- Stops a soft lithium pouch cell from rattling in a toy's battery pack.
- The cell is 25 × 44.4 mm and weighs 18 g.
- Above it, two ribs of the pack's lid end 2.1 mm over the cell. Each is about 1 mm wide and 12 mm long, and their outer sides are 10.2 mm apart.
- The ribs must not mark the pouch, and the cell may swell a little with age.
- A circuit board covers the cell's front part; 23.6 mm of its length stays free, with the ribs inside it.
- It has to stay in place while the lid is put on.
- 200,000 a year.

A gap that must hold the cell now and still give when it swells calls for foam. At 3 mm free thickness the ribs squeeze it to 2.1 mm, or by 30%. That presses steadily on the cell and leaves some travel for swelling.

The pad is 16 × 14 mm. It reaches 2.9 mm past the ribs at the sides and 1 mm at their ends, so a rib never meets the pouch even if the pad is stuck on slightly crooked. It also fits the free length with room to place it by hand.

It is a flat shape in one thickness, so it is die-cut from self-adhesive sheet. The adhesive holds it on the cell until the lid closes. The corners have a 1 mm radius, which keeps them from peeling.

CAD program (FreeCAD, mm):

```python
"""Cell pad."""

import FreeCAD as App
import Part
from FreeCAD import Vector

PAD_SIZE = (16, 14, 3)

length, width, height = PAD_SIZE
pad = Part.makeBox(length, width, height, Vector(-length / 2, -width / 2, 0))
upright = [e for e in pad.Edges if e.BoundBox.ZLength > height / 2]
pad = pad.makeFillet(1, upright)

result = pad
Part.show(result)
```
